A toy elephant's left body shell, please, 100,000 a year. Datum: floor, middle plane, shoulder axis; x runs rearward.

- Legs: hubs with 10 mm journals, at x 0 and 54, z 69, their shoulders 23.5 mm out. The legs' inner faces, 30 mm out, have a recess 13.8 mm across, 4.7 deep, with two opposed sectors reaching 10.1 mm. Swing: -11.6 to 8.5° in front, -12.2 to 7.8° behind. Stop a forced leg there: 4.2 N m.
- Chassis: 3 mm pegs at x 12 and 40.5, z 60.6, and at x 54.8, z 87.8.
- Neck post: leans 18° forward through x -1, z 104. Its groove, 12.6 mm across and 3.5 wide, is centred 13.6 mm below that point. It turns 20° each way.
- Tail: 9.6 mm journal at x 75.8, z 87.6, rising 40° rearward. It turns 25° each way.
- Switch: a knob 3 mm long and 3.9 mm wide comes down through the belly at x 61.5, on the middle plane, and slides 2.2 mm sideways.
- Rear leg's lead: plugged in from outside through a 7.6 mm hole at x 62.5, z 58.
- The right half, neck collar and battery door (x -11.5 to 53.5) close against it.

The shell has to be skin, bearing housing and leg stop at once, so I mould it in ABS with a 1.7 mm wall and a tongue along the seam.

Each leg bearing starts 23.7 mm out and runs through a 13.4 mm spigot to 34.5 mm. That gives 10.8 mm of length to hold the leg upright. The spigot reaches into the leg's recess and carries two dogs, 4 mm thick and 9.8 mm in reach. At 4.2 N m each takes 4,200/(2 × 8.35) = 250 N, or 23 MPa on its flank.

Sockets of 3.16 mm take the chassis pegs. A deck 2.9 mm thick enters the post's groove, with a joist before and behind it against tilting, and ribs stop the neck at 20°. The rump closes round the tail's journal with 0.2 mm of play all round.

Five pilot bosses take screws from the right, so this side shows none.

The part in FreeCAD (millimetres):

```python
"""Torso left."""

import math
import FreeCAD as App
import Part
from FreeCAD import Vector


def sin(degrees):
    return math.sin(math.radians(degrees))


def cos(degrees):
    return math.cos(math.radians(degrees))


def tan(degrees):
    return math.tan(math.radians(degrees))


Y, Z = Vector(0, 1, 0), Vector(0, 0, 1)
HANDS = LEFT, RIGHT = -1, 1  # the elephant looks toward -X; these are the signs of Y
TORSO_ROWS = (  # x, belly z, widest z, back z, half width, fullness below and above
    (-21.5, 74, 74, 74, 0, 2, 2),
    (-21.5, 67, 74, 82, 13.5, 2.1, 2.1),
    (-18, 54, 75, 95.5, 25.5, 2.3, 2.1),
    (-7, 46, 75, 107.5, 31, 2.2, 2),
    (8, 44.5, 75, 111, 31, 2.2, 2),
    (20, 45, 74, 103, 29, 2.3, 2.2),
    (34, 45.5, 73, 99, 27.5, 2.4, 2.2),
    (48, 42.5, 73, 99, 30, 2.4, 2.2),
    (62, 44, 74, 98.5, 30, 2.3, 2.2),
    (77, 52, 74, 91.5, 24.5, 2.2, 2.2),
    (82.5, 66.5, 74, 82.5, 12.5, 2.1, 2.1),
    (82.5, 74, 74, 74, 0, 2, 2),
)
SECTIONS, POINTS = 36, 25
TIPS = (0.004, 0.996)  # where the loft starts and ends
PAD_Y, LEG_PADS = 29, ((1, 71, 10, 23), (53, 69, 14, 27))  # flat pads behind the legs: x, z, radius, radius of the blend
WALL = 1.7
LIP = 0.9
SEAM_GAP = 0.2
DRAFT, CONE, PLAY, LEAD = 0.7, 3, 0.2, 0.4  # CONE: the slope of a turned face that lies across the parting; LEAD: a lead-in chamfer
SCREW_D = 2
BOSS_WALL, PILOT_DEEP, THROUGH = 1.2, 15, 45
AXIS_Z = 69
SHOULDER_X = 0
HIP_X = 54
JOURNAL_D = 10
SPIGOT_D = 13.4
SPIGOT_END = 34.5
DOG_REACH = 9.8
DOG_THICK = 4
WIRE_HOLE = (62.5, 58)
PLUG_HOLE_D = 7.6
CASE_Y = 15.3
CASE_PEG = (54.8, 87.8)
PEG_D = 3
BEARING_Y = 23.7
TORSO_SCREWS = ((-15, -4, 79), (-14.5, 1.2, 61.5), (27.5, -4, 93.7), (61, -4, 91), (70.8, -4, 59))
COLLAR_SEAM = ((-26, 87.6), (-1, 92), (26, 109))  # x, z of an arc
NECK_AT, NECK_LEAN, NECK_TURN = Vector(-1, 0, 104), 18, 20
NECK = App.Placement(NECK_AT, App.Rotation(Y, -NECK_LEAN))
GROOVE_D = 12.6
DECK = (-15.4, -12.2)
POST_END = -17.5
COLLAR_PEG_X = -14
DECK_WEB = 1.5
DECK_PAD = (-11, 14)
JOIST_X = (9, 10.4)
TAIL_AT, TAIL_RISE, TAIL_TURN = Vector(75.8, 0, 87.6), 40, 25
TAIL_ROOT = App.Placement(TAIL_AT, App.Rotation(Y, 90 - TAIL_RISE))
TAIL_CAP_D = 17.4
TAIL_SEAT = -1.6
TAIL_JOURNAL_D = 9.6
TAIL_FLANGE = (-7, -3.8)
TAIL_LUG, NECK_LUG = (9, 3.6), (7.4, 3.1)  # reach and half width
DOOR_X = (-11.5, 53.5)
DOOR_HALF = 20.5
BAY_HALF = 16.3
BAY_ROOF = 60.6
TRAY_WALL = 1.4
TRAY_PEGS = (12, 40.5)
TRAY_HALF = BAY_HALF + TRAY_WALL + 0.3
SWITCH_AT = Vector(61.5, 0, 49.2)
SWITCH_TRAVEL = 2.2
KNOB = (3, 3.9, 5)


def blend(rows, t):
    """The row at t, from 0 to 1, on the cubic B-spline that the rows control."""
    spans = len(rows) - 3
    k = min(max(int(t * spans), 0), spans - 1)
    near = list(rows[k:k + 4])
    for level in (1, 2, 3):
        for j in range(3, level - 1, -1):
            low, high = max(k + j - 3, 0), min(k + j + 1 - level, spans)
            near[j] = [a + (b - a) * (t * spans - low) / (high - low) for a, b in zip(near[j - 1], near[j])]
    return near[3]


def oval(turn, fullness):
    """Across and up on a unit section: fullness 2 is an ellipse, 3 is full."""
    c, s = math.cos(turn), math.sin(turn)
    r = (abs(c) ** fullness + abs(s) ** fullness) ** (-1 / fullness)
    return c * r, s * r


def fade(value, full, none):
    """1 at full, easing to 0 at none."""
    f = min(max((value - none) / (full - none), 0), 1)
    return f * f * (3 - 2 * f)


def torso_spot(row, turn):
    x, belly, crest, back, half, low, high = row
    c, s = oval(turn, high if math.cos(turn) > 0 else low)
    y, z = half * abs(s), crest + c * (back - crest if c > 0 else crest - belly)
    for pad_x, pad_z, flat, skirt in LEG_PADS:
        y += (PAD_Y - y) * fade(math.hypot(x - pad_x, z - pad_z), flat, skirt) * fade(y, 26, 8)
    return x, math.copysign(y, s), z


def net(half):
    """Evenly spaced sections of one half, each a list of points with their outward normals."""
    start, end = TIPS

    def at(row, turn):
        return Vector(*torso_spot(row, turn))

    fine = [start + (end - start) * k / 200 for k in range(201)]
    rings = [[torso_spot(blend(TORSO_ROWS, t), k * math.pi / 2) for k in range(4)] for t in fine]
    run = [0]
    for a, b in zip(rings, rings[1:]):
        run.append(run[-1] + sum(map(math.dist, a, b)))
    sections, step = [], 0.001
    for i in range(SECTIONS):
        reach = run[-1] * i / (SECTIONS - 1)
        k = min(sum(r <= reach for r in run) - 1, 199)
        t = fine[k] + (fine[k + 1] - fine[k]) * (reach - run[k]) / (run[k + 1] - run[k])
        before, row, after = (blend(TORSO_ROWS, t + d) for d in (-step, 0, step))
        section = []
        for j in range(POINTS):
            a = half * math.pi * j / (POINTS - 1)
            normal = (at(after, a) - at(before, a)).cross(at(row, a + step) - at(row, a - step))
            normal.normalize()
            section.append((at(row, a), normal))
        sections.append(section)
    outward = 1 if sections[SECTIONS // 2][POINTS // 2][1].dot(Y) * half > 0 else -1
    return [[(point, normal * outward) for point, normal in section] for section in sections]


def curve(points):
    spline = Part.BSplineCurve()
    spline.interpolate(Points=points, Parameters=[float(k) for k in range(len(points))])
    return spline.toShape()


def outlines(half, inset, past):
    """The points of each section, inset under the skin, with the rim drawn on past the seam. The first and last are flat."""
    pull, sections = Y * half, []
    for section in net(half):
        sections.append([p - n * inset - pull * (past * (1 - math.sin(math.pi * j / (POINTS - 1))) ** 2)
                         for j, (p, n) in enumerate(section)])
    for end in (0, -1):
        first, last = sections[end][0], sections[end][-1]
        normal = (last - first).cross(pull)
        normal.normalize()
        sections[end] = [p - normal * (p - first).dot(normal) for p in sections[end]]
    return sections


def half_body(half, inset=0.0, past=-SEAM_GAP / 2):
    """One half of a skin as a solid; inset by the wall, it is the room inside."""
    wires = [Part.Wire([curve(s), Part.LineSegment(s[-1], s[0]).toShape()]) for s in outlines(half, inset, past)]
    return Part.makeLoft(wires, True, False, False, 8)


def whole_body(inset=0.0):
    """Both halves of a skin as one solid."""
    pairs = zip(outlines(1, inset, 0), outlines(-1, inset, 0))
    wires = [Part.Wire([curve(a), curve([a[-1], *b[-2:0:-1], a[0]])]) for a, b in pairs]
    return Part.makeLoft(wires, True, False, False, 8)


def seam_band(inset, low, high):
    """The seam's outline, inset, as a plate from low to high along the pull."""
    sections = outlines(1, inset, 0)
    top, bottom = (curve([s[end] + Y * low for s in sections]) for end in (0, -1))
    return Part.makeRuledSurface(top, bottom).extrude(Y * (high - low))


def rod(at, way, length, d, draft=0.0):
    """A round boss or hole from at along way; with draft it widens as it goes."""
    if draft:
        return Part.makeCone(d / 2, d / 2 + length * tan(draft), length, at, way)
    return Part.makeCylinder(d / 2, length, at, way)


def peg(tip, way, length, d, draft=0.0):
    """A rod from its chamfered tip."""
    body = rod(tip, way, length, d, draft)
    return body.makeChamfer(LEAD, [e for e in body.Edges if (e.CenterOfMass - tip).Length < 0.01])


def lead_in(mouth, way, d):
    """The chamfer at the mouth of a hole that runs along way."""
    return rod(mouth + way * (2 * LEAD), way * -1, 2 * LEAD + 0.1, d - 2 * LEAD, 45)


def rib(across, up, tip, root, plane=App.Placement(), draft=0.5):
    """A rib of that x, z extent from y = tip to y = root, where it is thicker."""
    (u0, u1), (v0, v1) = sorted(across), sorted(up)
    wires = []
    for y, g in ((tip, 0), (root, abs(root - tip) * tan(draft))):
        corners = ((u0 - g, v0 - g), (u1 + g, v0 - g), (u1 + g, v1 + g), (u0 - g, v1 + g), (u0 - g, v0 - g))
        wires.append(Part.makePolygon([plane.multVec(Vector(u, y, v)) for u, v in corners]))
    return Part.makeLoft(wires, True, True)


def pilot_boss(at, way, length=THROUGH):
    return rod(at, way * -1, length, 0.8 * SCREW_D + 2 * BOSS_WALL, DRAFT)


def pilot(at, way, length=PILOT_DEEP):
    return rod(at + way, way * -1, length + 1, 0.8 * SCREW_D + 0.02, -0.55)


def shell(half, fittings, bores, fills, openings):
    """A moulded half shell with a tongue. fittings stand on the inside of the wall, and bores go through them down to it;
    fills stay solid; openings go through everything."""
    room = half_body(half, WALL, 1.6).cut(fills)
    inside = whole_body(WALL / 2).common(fittings[0].multiFuse(fittings[1:]).cut(bores))
    part = half_body(half).fuse(seam_band(WALL - LIP, *sorted((-half, half * 0.4))))
    return part.cut(room).fuse(inside).cut(openings)


def above_collar_seam(lift):
    """The seam rises a degree to both sides, for the torso's draft."""
    start, middle, end = (Vector(x, 0, z) for x, z in COLLAR_SEAM)
    arc = Part.Arc(start, middle, end).toShape()
    rest = Part.makePolygon([end, Vector(end.x, 0, 120), Vector(start.x, 0, 120), start])
    section = Part.Face(Part.Wire([arc, *rest.Edges]))
    section.translate(Vector(0, 0.2 - lift, 0))
    left, right = (section.extrude(Vector(0, hand * cos(1), sin(1)) * 40) for hand in HANDS)
    return left.fuse(right)


def door_outline(play):
    """The door seen from below; its ends slant for the torso's draft."""
    (x0, x1), half = DOOR_X, DOOR_HALF + play
    corners = ((x0 - play, 0), (x0 + 0.5 - play, -half), (x1 - 0.5 + play, -half),
               (x1 + play, 0), (x1 - 0.5 + play, half), (x0 + 0.5 - play, half), (x0 - play, 0))
    plan = Part.Face(Part.makePolygon([Vector(x, y, 35) for x, y in corners]))
    body = plan.extrude(Vector(0, 0, 23))
    upright = [e for e in body.Edges if e.BoundBox.ZLength > 20 and abs(e.CenterOfMass.y) > 1]
    return body.makeFillet(6 + play, upright)


def dished(level, radius, slope):
    """All outward of a shallow cone about the tail's axis, which passes the journal at that level."""
    def at(r):
        return Vector(r, 0, level + (r - TAIL_JOURNAL_D / 2) * sin(slope))

    middle = Vector(0, 0, at(1).z)
    profile = Part.makePolygon([middle, at(1), at(radius), Vector(radius, 0, 6), Vector(0, 0, 6), middle])
    body = Part.Face(profile).revolve(Vector(0, 0, 0), Z, 360)
    body.rotate(Vector(0, 0, 0), Z, 90)
    return body.transformed(TAIL_ROOT.toMatrix())


def stop_y(reach, half_width, angle):
    """Where the corner of a lug stands across the middle when it has turned by angle."""
    return reach * sin(angle) + half_width * cos(angle)


def plug_hole(hand):
    return rod(Vector(WIRE_HOLE[0], hand * (PAD_Y + 1), WIRE_HOLE[1]), Y * -hand, 8, PLUG_HOLE_D, -DRAFT)


def torso_notches():
    """What the seam passes through: the door's opening, the tail's recess and the switch's slot."""
    wide, long = KNOB[0] / 2 + 0.4, (KNOB[1] + SWITCH_TRAVEL) / 2 + 0.4
    slot = Part.makeBox(2 * wide, 2 * long, SWITCH_AT.z - 40, Vector(SWITCH_AT.x - wide, -long, 40))
    return [door_outline(SEAM_GAP), dished(TAIL_SEAT - PLAY, TAIL_CAP_D / 2 + 0.25, CONE), slot]


def journal_bore(at, way):
    """A leg's bearing, from its chamfered inner end out through the spigot."""
    mouth, d = at + way * BEARING_Y, JOURNAL_D + PLAY
    return rod(mouth - way * PLAY, way, SPIGOT_END - BEARING_Y + 1, d, -0.5).fuse(lead_in(mouth, way, d))


hand = LEFT

way, wall = Y * hand, hand * 32
start = hand * 0.15
neck_way, tail_way = NECK.Rotation.multVec(Z), TAIL_ROOT.Rotation.multVec(Z)
screws = [Vector(*at) for at in TORSO_SCREWS]
axes = [Vector(x, 0, AXIS_Z) for x in (SHOULDER_X, HIP_X)]
sockets = [Vector(CASE_PEG[0], hand * (CASE_Y + 0.1), CASE_PEG[1]), *(Vector(x, hand * (TRAY_HALF + 0.1), BAY_ROOF) for x in TRAY_PEGS)]
fittings = [
    *(rod(at + way * BEARING_Y, way, 6, SPIGOT_D - 0.4, DRAFT) for at in axes),
    *(rod(at, way, 16, PEG_D + 2.4, DRAFT) for at in sockets),
    rib((-30, 30), (DECK[1] - 0.15 - DECK_WEB, DECK[1] - 0.15), start, wall, NECK),
    rib(DECK_PAD, (DECK[0] + 0.15, DECK[1] - 0.5), start + hand * 0.05, wall, NECK),
    *(rib([end * x for x in JOIST_X], (POST_END - 3, DECK[0] + 0.6), start + hand * 0.3, wall, NECK) for end in (-1, 1)),
    *(rib((end * 7.4, end * 4.6), (POST_END - 2.8, POST_END - 0.4), hand * stop_y(*NECK_LUG, NECK_TURN), wall, NECK) for end in (-1, 1)),
    *(rib((end * 7.3, end * 5), (POST_END - 1, DECK[0] + 0.6), hand * 6.8, wall, NECK) for end in (-1, 1)),
    rib((-8.6, -6), (TAIL_FLANGE[0] + 0.2, TAIL_FLANGE[1] + 1), hand * stop_y(*TAIL_LUG, TAIL_TURN), hand * 22, TAIL_ROOT),
    rib((SWITCH_AT.x - 0.6, SWITCH_AT.x + 0.6), (40, SWITCH_AT.z - 0.08), hand * 3.9, wall),
    *(rib((x - 9, x), (z - 0.55, z + 0.55), min(y, 0) - 1.5, wall) for x, y, z in TORSO_SCREWS[:2]),
    *(rib((x - 0.55, x + 0.55), (z, z + 9), y - 0.5, wall) for x, y, z in TORSO_SCREWS[2:4]),
    *(pilot_boss(at, Y) for at in screws)]
bores = [
    *(rod(at - way, way, 17, PEG_D + 0.16, -0.5) for at in sockets),
    *(lead_in(at, way, PEG_D + 0.1) for at in sockets),
    *(pilot(at, Y) for at in screws)]
openings = [
    above_collar_seam(-SEAM_GAP / 2), *torso_notches(), plug_hole(hand),
    rod(NECK.multVec(Vector(0, 0, DECK[0] - 0.5)), neck_way, 4.5, GROOVE_D + 2 * PLAY),
    rod(NECK.multVec(Vector(COLLAR_PEG_X, 0, DECK[0] - 0.5)), neck_way, 4.5, PEG_D + 0.7),
    rod(TAIL_AT + tail_way * (TAIL_FLANGE[1] - 0.1), tail_way, 4, TAIL_JOURNAL_D + 2 * PLAY)]
seat, long = dished(TAIL_FLANGE[1] + PLAY, 24, -CONE), SPIGOT_END - PAD_Y + 1
part = shell(hand, fittings, bores, [seat], openings)
for at in axes:
    spigot = peg(at + way * SPIGOT_END, way * -1, long, SPIGOT_D, 0.5)
    dogs = rib((at.x - DOG_REACH, at.x + DOG_REACH), (at.z - DOG_THICK / 2, at.z + DOG_THICK / 2),
               hand * (SPIGOT_END - 2 * LEAD), hand * (PAD_Y - 0.9))
    part = part.fuse(spigot.fuse(dogs)).cut(journal_bore(at, way))

result = part.removeSplitter()
Part.show(result)
```
